A user changes the fuse of a UK plug from its pin face, with a small screwdriver. This part closes the fuse chamber and brings the fuse out.

- Datum: the plug's face, at the chamber's centre.
- Recess for the closure: 28.9 x 12 mm, 1.6 mm deep. Chamber below: 28.8 x 10 mm, narrowing to 28.6 x 9.8 mm at 12.9 mm deep, with a shallow groove in each end wall 8 mm deep.
- A pry notch, 7 mm wide and 2.4 mm deep, lies at the middle of one long side.
- Fuse: 25.4 mm long, tube 6 mm, end caps 6.3 mm across, axis 6.5 mm deep.
- Spring clips grip the caps, from 5.1 to 12.9 mm either side of centre. Allow 30 N to pull the fuse out of them.
- It must stay shut with or without a fuse, not stand proud, and be easy to see.
- 200,000 a year.

Everything here snaps, so I mould it in unfilled, flame-retardant PA6, coloured orange-red. The lid is 28.4 x 11.6 x 1.5 mm and stops on the recess's ledge, 0.1 mm below the face.

Between the clips there is room for a cradle 7 mm wide: a hook 1.6 mm thick that passes down one side of the tube and under it. It stands 0.15 mm too high and so presses the tube into two hollow pads under the lid. Their lips, 0.35 mm deep, stop the fuse from rolling out; pushed sideways, it snaps free. At 30 N the cradle's arm sees about 40 MPa.

An ear at each end, 0.9 mm thick, centres the fuse and screens its end. A nub on it, 0.35 mm high, clicks into the wall's groove. The ear bends about 0.2 mm as it goes in, and has 0.6 mm before it meets the fuse, so it works loaded or empty. The cradle needs one side core in the mould.

The model, in FreeCAD:

```python
"""Fuse carrier. The fuse snaps in sideways. A sprung cradle presses its tube into two hollow pads, and pulls it out of the clips."""

import math
import FreeCAD as App
import Part
from FreeCAD import Vector

FINE_DRAFT = 0.5
SHUT_DRAFT = 3
PLAY = 0.1
CHAMBER_H = 14.4
CHAMBER = (28.6, 9.8)
FUSE_L, FUSE_TUBE_D = 25.4, 6
FUSE_Z = -6.5
LID = (28.4, 11.6, 1.6)
LID_R = 1
LID_SUNK = 0.1
CRADLE_L, CRADLE_T, CRADLE_TIP, CRADLE_GRIP, PAD, PAD_LIP = 7, 1.6, 2, 0.15, (1, 4), 0.35
EAR_T, NUB_Z, NUB_H, NUB_L = 0.9, -8, 0.35, 0.8


def under_lid(length, draft):
    """The room of what hangs from the carrier's lid into the chamber."""
    x, y = length / 2, CHAMBER[1] / 2 - 2 * PLAY
    lean = CHAMBER_H * math.tan(math.radians(draft))
    room = Part.makeWedge(
        -x, 0, -y, -y + lean, -x + lean,
        x, CHAMBER_H, y, y - lean, x - lean,
    )
    room.Placement = App.Placement(Vector(0, 0, -LID[2]), App.Rotation(Vector(1, 0, 0), -90))
    return room


def carrier_ears():
    """Two sprung walls that centre the fuse and screen its ends. A nub on each clicks into the chamber."""
    x, lean = LID[0] / 2, (-NUB_Z - LID[2]) * math.tan(math.radians(FINE_DRAFT))
    points = [
        (x - EAR_T, -LID[2]), (x - EAR_T + lean, NUB_Z - NUB_L), (x - lean, NUB_Z - NUB_L),
        (x + NUB_H, NUB_Z), (x + lean, NUB_Z + NUB_L / 2), (x, -LID[2]),
    ]
    outline = Part.makePolygon([Vector(px, -CHAMBER[1] / 2, pz) for px, pz in points + points[:1]])
    ear = Part.Face(outline).extrude(Vector(0, CHAMBER[1], 0))
    ear = ear.common(under_lid(2 * LID[0], SHUT_DRAFT))
    return [ear, ear.mirror(Vector(0, 0, 0), Vector(1, 0, 0))]


r = FUSE_TUBE_D / 2
tube = Part.makeCylinder(r, FUSE_L, Vector(-FUSE_L / 2, 0, FUSE_Z), Vector(1, 0, 0))
pad_x = (CRADLE_L + PAD[0] + 6 * PLAY) / 2
pad_bottom = FUSE_Z + r - PAD_LIP
pads = [
    Part.makeBox(
        PAD[0], PAD[1], -LID[2] - pad_bottom,
        Vector(x - PAD[0] / 2, -PAD[1] / 2, pad_bottom),
    ).cut(tube)
    for x in (-pad_x, pad_x)
]

bend_z = FUSE_Z + CRADLE_GRIP
outer_r = r + CRADLE_T


def cradle_point(y, z):
    return Vector(-CRADLE_L, y, z)


def cradle_bend(radius):
    mid = radius * math.sqrt(0.5)
    return Part.Arc(
        cradle_point(-radius, bend_z),
        cradle_point(-mid, bend_z - mid),
        cradle_point(0, bend_z - radius),
    ).toShape()


outer_side = Part.makePolygon([cradle_point(-outer_r, -LID[2]), cradle_point(-outer_r, bend_z)])
tip = Part.makePolygon([
    cradle_point(0, bend_z - outer_r),
    cradle_point(CRADLE_TIP, bend_z - outer_r),
    cradle_point(CRADLE_TIP, bend_z - r),
    cradle_point(0, bend_z - r),
])
inner_side = Part.makePolygon([
    cradle_point(-r, bend_z),
    cradle_point(-r, -LID[2]),
    cradle_point(-outer_r, -LID[2]),
])
edges = outer_side.Edges + [cradle_bend(outer_r)] + tip.Edges + [cradle_bend(r)] + inner_side.Edges
cradle = Part.Face(Part.Wire(edges)).extrude(Vector(2 * CRADLE_L, 0, 0))
cradle = cradle.common(under_lid(CRADLE_L, FINE_DRAFT))

lid = Part.makeBox(LID[0], LID[1], LID[2] - LID_SUNK, Vector(-LID[0] / 2, -LID[1] / 2, -LID[2]))
upright = [e for e in lid.Edges if abs(e.tangentAt(e.FirstParameter).z) > 0.9]
lid = lid.makeFillet(LID_R, upright)

carrier = lid.multiFuse([cradle] + pads + carrier_ears()).removeSplitter()

result = carrier
Part.show(result)
```
